Near the tip of a robot's hollow right arm, 270 mm from the shoulder, the two thin skins need tying together. Measured from the plane where they meet, the inner skin's inside face is flat and lies 7.5 mm below. The outer skin's inside is about 15 mm above and slopes down toward the tip at roughly 16°. The inner skin is 2.5 mm thick and has a 3.4 mm hole here for a 2.9 × 9.5 mm tapping screw. No fastener may show on the outer skin. Allow for someone prying the skins apart with 50 N. The arm is used indoors, and 200 are built a year.

One end must show nothing and the other takes a screw, so this is a post bonded under the outer skin and screwed through the inner one. It is printed in ABS, standing on its foot: the sloping, curved top then costs nothing extra.

The post is 14 mm in diameter and about 22 mm high in the middle. Its top copies the inside of the outer skin with 0.15 mm left for glue. The foot stops 0.05 mm short of the inner skin, so the screw draws that skin up without bending it.

A 2.3 mm pilot hole runs 10 mm deep. Past the 2.5 mm skin the screw has 7 mm in the post. Its point takes about 2.6 mm of that, which leaves 4.4 mm of full thread, or some 40 mm² in shear, so 50 N makes about 1.3 MPa.

CAD program (build123d, mm):

```python
"""Right fin post; the fin is the arm."""

from functools import cache
from math import cos, radians, sin
from build123d import *

LOW = (Align.CENTER, Align.CENTER, Align.MIN)
UP = (0, 0, 1)
BOND = 0.15  # glue line
FIN_EDGE = [(-97, 6), (-52, -62), (40, -90), (150, -80), (262, -52), (304, -4), (268, 45), (160, 96), (40, 105), (-58, 78)]  # along the fin, rearward
FIN_CROWN, FIN_BACK, FIN_WALL, FIN_FLAT = 42, 10, 2.5, 44
FIN_SCREW = (270, -8)
PILOT = 2.3


def loop(points):
    return Wire([Edge.make_spline(list(points), periodic=True, parameters=list(range(len(points) + 1)))])


def smooth_face(points, grow=0.0, count=60):
    """The face inside a smooth closed curve through anticlockwise points, grown all round."""
    curve = Edge.make_spline([Vector(p) for p in 3 * points + points[:1]])
    return Face(loop([curve @ t + (curve % t).cross(Vector(UP)) * grow for t in ((1 + k / count) / 3 for k in range(count))]))


@cache
def fin_crown(inset=0.0):
    """The fin's outer swell, from its edge to the flat at the shoulder."""
    edge = smooth_face(FIN_EDGE).outer_wire()
    first, last = radians(5), radians(82)

    def point(way, turn):
        p = edge @ (way % 1)
        return p + (p.normalized() * FIN_FLAT - p) * ((cos(first) - cos(turn)) / (cos(first) - cos(last))) + Vector(0, 0, FIN_CROWN * (sin(turn) - sin(first)) / (sin(last) - sin(first)))

    sections = []
    for step in range(13):
        turn, points = first + (last - first) * step / 12, []
        for way in (k / 48 for k in range(48)):
            p = point(way, turn)
            normal = (point(way + 0.001, turn) - point(way - 0.001, turn)).cross(point(way, turn + 0.001) - p).normalized()
            if step == 0:
                normal = Vector(normal.X, normal.Y) / (1 - normal.Z**2)
            points.append(p - (Vector(normal.X, normal.Y, 1) if step == 12 else normal) * inset)
        sections.append(loop(points))
    return Solid.make_loft(sections)


def pilots(spots, along, depth=10):
    return [Solid.make_cylinder(PILOT / 2, depth, Plane(at, z_dir=along)) for at in spots]


@cache
def make_left_fin_post():
    with BuildPart() as post:
        add(fin_crown(FIN_WALL + BOND))
        with Locations((*FIN_SCREW, FIN_WALL - FIN_BACK + 0.05)):
            Cylinder(7, 60, align=LOW, mode=Mode.INTERSECT)
            Cylinder(7, FIN_BACK, align=LOW)
        add(pilots([(*FIN_SCREW, FIN_WALL - FIN_BACK)], UP), mode=Mode.SUBTRACT)
    return post.part


piece = make_left_fin_post()
plane = Plane.XZ

with BuildPart() as other:
    add(piece)
    mirror(about=plane, mode=Mode.REPLACE)

result = other.part
```
